A robot's arm lifts sideways between two plates that stand out from its shoulder, one in front of the arm and one behind. Design this plate. Coordinates are from the arm's roll axis, x outward and y up, in mm.

- At the axis it is joined to a servo horn or an idler: 28 across, M2.5 threads on a 22 circle, with a 12 boss that stands 2 proud. The horn has eight threads, every 45 degrees from x; the idler has four, at 45 degrees to x and y.
- At the root it lies on the edge of a block 4.76 thick, with M2.5 threads at x = -37.1 and y = 20, 4 and -12.
- The shoulder also swings fore and aft past a fixed bearing housing, which reaches out to x = -42.
- The servo's stall torque, 7.3 N m about the roll axis, can go through one plate.
- Front and rear, left and right should share one pattern. 20 a year.

All the joints lie in one plane and the load is in that plane, so this is a flat laser-cut plate. I choose 7075-T6 at 2.28 mm: the 2 mm boss stays below its outer face, and the alloy resists bending when the robot lands on its arm.

The root edge is at x = -41, 1 mm clear of the bearing housing. It leaves 2.5 mm of metal outside the three 2.7 mm screw holes. The outer two are 32 mm apart, so stall loads each with about 7,300 / 32 = 228 N.

The outer end reaches 16 mm past the axis, round the 28 mm horn, with 6 mm corners. Between root and horn a window takes out weight and leaves at least 7 mm above and below. Those strips are about 30 mm apart and carry some 243 N each, or 15 MPa. With no bends or countersinks, the plate turns over to serve the other side.

The part in CadQuery (millimetres):

```python
"""Shoulder cheek. X points outward and Y up, from the roll axis."""

from math import cos, radians, sin
import cadquery as cq

ROLL_X, ROLL_DROP = 131, 8    # shoulder roll axis: out from the middle, below the pitch axis
PLATE = 2.28
FRAME = 3.04
THICK = 4.76
EDGE_SET = 1.5                # a plate reaches so far past the thick piece whose edge it is screwed to
CLEAR = {2: 2.2, 2.5: 2.7, 3: 3.4, 4: 4.5}
PILOT_PLAY = 0.3              # of a plate's centre hole on a horn or idler
ARM_CIRCLE, ARM_THREAD, ARM_PILOT = 22, 2.5, 12     # MX-64 faces
SUPPORT_BEARING = (30, 41, 5, 35)     # crossed roller ring, which bears the tilting moment
HUB_COLLAR = (34, 3.5)
TORSO_IN = 80                 # half the width between the side frames
TORSO_OUT = TORSO_IN + FRAME
BASE_X = TORSO_OUT + SUPPORT_BEARING[2] + HUB_COLLAR[1]                 # the shoulder base's inner face
BASE_TOP, BASE_LOW, BASE_TAPS = 16, -24, (12, -4, -20)
FORK_R = 16


def turned(point, angle):
    """A point of a sketch, turned about the origin."""
    a = radians(angle)
    return point[0] * cos(a) - point[1] * sin(a), point[0] * sin(a) + point[1] * cos(a)


def horn_bolts(circle, count=4):
    """Four screws meet every other one of the horn's eight threads, or all four of the idler's."""
    return [turned((circle / 2, 0), 45 + 360 * k / count) for k in range(count)]


CHEEK_BOLTS = [(BASE_X + THICK / 2 - ROLL_X, z + ROLL_DROP) for z in BASE_TAPS]

root, top, low = BASE_X - EDGE_SET - ROLL_X, BASE_TOP + ROLL_DROP, BASE_LOW + ROLL_DROP

window = (
    cq.Workplane("XY")
    .polyline([(root + 10, low + 7), (-FORK_R, low + 7), (-FORK_R, top - 10), (root + 10, top - 7)])
    .close()
    .extrude(PLATE)
    .edges("|Z")
    .fillet(3)
)

result = (
    cq.Workplane("XY")
    .polyline([(root, low), (FORK_R, low), (FORK_R, FORK_R - 2), (root + 14, top), (root, top)])
    .close()
    .extrude(PLATE)
    .edges("|Z and >X")
    .fillet(6)
    .cut(window)
    .faces(">Z")
    .workplane(origin=(0, 0, 0))
    .hole(ARM_PILOT + PILOT_PLAY)
    .pushPoints(horn_bolts(ARM_CIRCLE))
    .hole(CLEAR[ARM_THREAD])
    .pushPoints(CHEEK_BOLTS)
    .hole(CLEAR[2.5])
)
```
